- Keeps hands and loose cables off a belt drive, on the +y side of its middle plane. A separate guard covers the -y side.
- Datum: top of the deck that carries the drive; x rearward from the carriage's back, y from the middle plane.
- Large pulley with belt: axis at x 97, radius 65 mm, its end screw 100 mm up.
- Motor plate and its screws: up to 56 mm out and 107 mm up.
- The motor rises through the guard's top: x 168 to 248, 40 mm to each side of the middle.
- A second motor, fitted after the guard, hangs above it: x 16 to 76, 30 mm to each side of the middle, its underside 118 mm up.
- The carriage closes the front at x 0, a hood's wall the rear at x 258.
- M5 threads in the deck at x 42 and 235, y 84.
- Two stick-on cable tie bases need flat outer faces.
- Under a hood, some dust. The motor is already in place when the guard goes on. 40 a year.

Because the motor stands in the way, the guard has to come in from the side or above, and a part that ends at the middle plane can. It is 1.5 mm galvanised sheet, laser-cut and bent; under the hood it needs no paint.

A wall, with its outside 72 mm out, clears the belt by about 6 mm. The top, 114 mm up, clears the motor plate's screws by the same, stays 4 mm under the motor that hangs above, and runs in to 0.5 mm from the middle plane. Along x it reaches from 3 to 255 mm, so carriage and hood close the ends. A notch in the top, open to the rear and 45 mm wide from the middle, passes the motor with 5 mm of air.

Two feet, 20 mm wide, turn outward to the M5 screws, where a key reaches them from above. Between the feet the wall ends 8 mm over the deck, more than 60 mm below the belt.

The model, in build123d:

```python
"""Reducer guard far. Keeps hands and cables from the Y belt; the carriage and the hood's back close its ends."""

import math
from itertools import pairwise
from build123d import *

X, Y, Z = Vector(1, 0, 0), Vector(0, 1, 0), Vector(0, 0, 1)
SIDES = (-1, 1)  # near, far
CUT = Mode.SUBTRACT


def frame(origin, z, x=None):
    """A place whose z axis points along z."""
    return Location(Plane(origin, x_dir=x or (Y if abs(z.X) > 0.9 else X), z_dir=z))


def spots(way, xs, ys, zs):
    """A grid of places on a face that looks along way."""
    xs, ys, zs = ([v] if isinstance(v, (int, float)) else v for v in (xs, ys, zs))
    return [frame((x, y, z), way) for x in xs for y in ys for z in zs]


def row(count, pitch, middle=0):
    return [middle + (k - (count - 1) / 2) * pitch for k in range(count)]


def within(frames, places):
    return [f * p for f in frames for p in places]


def raised(places, height):
    return within(places, [Pos(0, 0, height)])


CLEAR = {3: 3.4, 4: 4.5, 5: 5.5, 6: 6.6, 8: 9, 10: 11, 12: 13.5, 16: 17.5, 24: 26}
CAP_HEAD = {3: 5.5, 4: 7, 5: 8.5, 6: 10, 8: 13, 10: 16, 12: 18, 16: 24}
REACH = 60
BEAM_H = 200
RACK_PAD_T = 4
DRIVE_DECK_Z = BEAM_H / 2 + RACK_PAD_T + REACH
Y_GUARD_X, Y_GUARD_Y, Y_GUARD_Z, Y_GUARD_T, Y_GUARD_FOOT = (3, 255), 72, (8, 114), 1.5, 20  # one half of the reducer's guard
Y_GUARD_NOTCH, NOTCH_R = (92, 90), 6  # round the motor
Y_GUARD_HOLES = [at for s in SIDES for at in spots(Z, (42, 235), s * (Y_GUARD_Y + 12), DRIVE_DECK_Z)]


def rod(d, z0, z1, at=(Pos(),), mode=Mode.ADD):
    """A cylinder on the z axis of each place."""
    with Locations(*raised(at, (z0 + z1) / 2)):
        Cylinder(d / 2, abs(z1 - z0), mode=mode)


def prism(outline, z0, z1, plane=Plane.XY, radius=0, mode=Mode.ADD):
    """A polygon, its corners rounded, extruded between two heights over the plane."""
    if sum(a[0] * b[1] - a[1] * b[0] for a, b in pairwise([*outline, outline[0]])) < 0:
        outline = outline[::-1]
    with BuildSketch(plane.offset(z0)) as sketch:
        Polygon(*outline, align=None)
        if radius:
            fillet(sketch.vertices(), radius)
    extrude(sketch.sketch, z1 - z0, dir=plane.z_dir, mode=mode)


def oblong(w, h, x=0, y=0):
    return [(x - w / 2, y - h / 2), (x + w / 2, y - h / 2), (x + w / 2, y + h / 2), (x - w / 2, y + h / 2)]


def counterbore(d):
    return math.ceil(CAP_HEAD[d] + 0.5)


def screw_holes(at, d, thickness, grip=None):
    """Clearance holes through a wall that lies on these places, counterbored down to grip."""
    rod(CLEAR[d], 0, thickness, at, CUT)
    if grip:
        rod(counterbore(d), grip, thickness, at, CUT)


def folded(path, t, z0, z1, plane=Plane.XY, radius=None):
    """Sheet bent along parallel lines: path runs through the middle of its thickness."""
    with BuildSketch(plane.offset(z0)) as sketch:
        with BuildLine():
            FilletPolyline(*path, radius=(radius or t) + t / 2)
        trace(line_width=t)
    extrude(sketch.sketch, z1 - z0, dir=plane.z_dir)


t, (hem, top), (front, back) = Y_GUARD_T, Y_GUARD_Z, Y_GUARD_X
wall, holes = Y_GUARD_Y - t / 2, raised(Y_GUARD_HOLES[2:], -DRIVE_DECK_Z)
with BuildPart() as part:
    folded([(0.5, top - t / 2), (wall, top - t / 2), (wall, hem)], t, front, back, Plane.YZ)
    for hole in holes:
        folded([(wall, hem), (wall, t / 2), (Y_GUARD_Y + Y_GUARD_FOOT, t / 2)], t, *row(2, Y_GUARD_FOOT, hole.position.X), Plane.YZ)
    prism(oblong(2 * Y_GUARD_NOTCH[0], Y_GUARD_NOTCH[1], back), top - t, top, radius=NOTCH_R, mode=CUT)
    screw_holes(holes, 5, t)

result = part.part
```
